Splash and crop must be kept off the gearbox on one side of a robot's rail, and off the sensors on the other, by one cover that fits either side when turned half round. Taking x from the cover's middle, y from the rail's plane and z from the cabinet's flat roof, it meets an upright plate with its outer face at y 40 and a free lower edge at z 32, present near x ±97, and the roof offers M4 threads at x ±60, y 126. Inside it must clear axle nuts reaching y 56 and z 137, a gearbox reaching y 90 and z 97, and a motor flange reaching y 99 at z 25, while rail hangers pass at y 31; it carries no load, is hosed down and removed for service, and 400 are needed each year.

With no load to carry, 1 mm stainless 304 is enough: it is laser-cut, folded and brushed, with its outer cut edges broken by 0.2 mm for the hands that lift it off.

The contents draw the profile. The top is 139 mm above the roof, so its underside clears the axle nuts by about 1 mm. It runs out to y 76, slopes down to y 118 at z 68, and drops to the roof outside gearbox and motor flange. The slope also sheds water.

The cover is 195 mm long, and both ends are folded in to close the box. Each end carries a tongue 5 mm deep that hooks under the upright plate's edge with 0.3 mm of play and stops at y 35, clear of the hangers. The tongues hold the inner side down, so only two M4 screws are needed, in a 15 mm foot turned outward where a driver reaches them. The shape is symmetric about x = 0, so one part serves both sides.

The model, in CadQuery:

```python
"""Hood half, drawn on the -y side. Here z counts from the cabinet's underside, so the roof is at z = CAB_H."""

import math
import cadquery as cq

THIN = 1
RELIEF = 1.5
SEAM = 0.3
EDGE_BREAK = 0.2  # brushed onto the cut edges that a hand meets
CLEAR = {3: 3.4, 4: 4.5, 5: 5.5, 6: 6.6, 8: 9}
CAB_H = 376
CHEEK_Y = 40
CHEEK_LOW = 408
HOOD_L = 195
HOOD_Y = 118
HOOD_TOP_Y = 76
HOOD_SHOULDER = 444
HOOD_TOP = 515
HOOD_LIP, HOOD_LIP_L, HOOD_SCREW_X, HOOD_SCREW_Y = 15, 160, 60, 126
TONGUE_L, TONGUE_H = 5, 10  # a tongue on each end of the hood hooks under the plate


def folded(points, gauge, radius=None):
    """Section of a bent sheet: one face runs through the points, the metal lies to their left."""
    radius = radius or gauge
    path = [cq.Vector(*p) for p in points]
    ways = [(b - a).normalized() for a, b in zip(path, path[1:])]
    lefts = [cq.Vector(-w.y, w.x) for w in ways]
    other = [p + (a + b) * (gauge / (1 + a.dot(b))) for p, a, b in zip(path, lefts[:1] + lefts, lefts + lefts[-1:])]
    outline = [(p.x, p.y) for p in path + other[::-1]]
    strip = cq.Sketch().polygon(outline + outline[:1])
    for k in range(1, len(path) - 1):
        outer, inner = (path[k], other[k]) if ways[k - 1].cross(ways[k]).z > 0 else (other[k], path[k])
        for corner, r in ((inner, radius), (outer, radius + gauge)):
            nearest = cq.selectors.NearestToPointSelector((corner.x, corner.y, 0))
            strip = strip.vertices(nearest).fillet(r).reset()
    return strip


def break_edges(sheet, size):
    """Chamfers a sheet's outline and cut-outs on both faces. Round holes stay as cut."""
    bend_lines = sheet.faces("%CYLINDER").edges("%LINE").vals()

    def is_cut(edge):
        across = edge.geomType() == "LINE" and abs(edge.Length() - THIN) < 1e-4
        return not (across or edge.IsClosed() or any(edge.isSame(line) for line in bend_lines))

    return sheet.edges().filter(is_cut).chamfer(size)


half, bend = HOOD_L / 2, 2 * THIN + RELIEF
low, high = CAB_H + bend, HOOD_SHOULDER - bend

crown = [(-CHEEK_Y, HOOD_TOP), (-HOOD_TOP_Y, HOOD_TOP), (-HOOD_Y, HOOD_SHOULDER), (-HOOD_Y, low)]
crown_half = half - THIN - 2 * SEAM
hood = cq.Workplane("YZ", origin=(-crown_half, 0, 0)).placeSketch(folded(crown, THIN)).extrude(2 * crown_half)

# room for the bends of the two ends
slope = math.degrees(math.atan2(HOOD_Y - HOOD_TOP_Y, HOOD_TOP - HOOD_SHOULDER))
room = (
    cq.Sketch()
    .push([(0, -(HOOD_SHOULDER - CAB_H) / 2)])
    .rect(2 * bend, HOOD_SHOULDER - CAB_H)
    .reset()
    .rect(2 * bend, 2 * bend, angle=-slope)
    .clean()
)
for x in (-half, half - bend):
    hood = hood.cut(cq.Workplane("YZ", origin=(x, -HOOD_Y, HOOD_SHOULDER)).placeSketch(room).extrude(bend))

ends = [(-half, bend - HOOD_Y), (-half, -HOOD_Y), (half, -HOOD_Y), (half, bend - HOOD_Y)]
hood = hood.union(cq.Workplane("XY", origin=(0, 0, low)).placeSketch(folded(ends, THIN)).extrude(high - low))

end_plate = [
    (bend - HOOD_Y, CAB_H + SEAM),
    (-CHEEK_Y, CAB_H + SEAM),
    *crown[:2],
    (bend - HOOD_Y, HOOD_SHOULDER + bend + RELIEF),
]
for x in (-half, half - THIN):
    hood = hood.union(cq.Workplane("YZ", origin=(x, 0, 0)).polyline(end_plate).close().extrude(THIN))

lip = [(THIN - HOOD_Y, low), (THIN - HOOD_Y, CAB_H), (-HOOD_Y - HOOD_LIP, CAB_H)]
hood = hood.union(
    cq.Workplane("YZ", origin=(-HOOD_LIP_L / 2, 0, 0)).placeSketch(folded(lip[::-1], THIN)).extrude(HOOD_LIP_L)
)
hood = hood.cut(
    cq.Workplane("XY", origin=(0, 0, CAB_H))
    .pushPoints([(a * HOOD_SCREW_X, -HOOD_SCREW_Y) for a in (-1, 1)])
    .circle(CLEAR[4] / 2)
    .extrude(THIN)
)

for x in (-half, half - THIN):
    hood = hood.union(
        cq.Workplane("XY")
        .box(THIN, TONGUE_L, TONGUE_H - SEAM, centered=False)
        .translate((x, -CHEEK_Y, CHEEK_LOW - TONGUE_H))
    )

result = break_edges(hood, EDGE_BREAK)
```
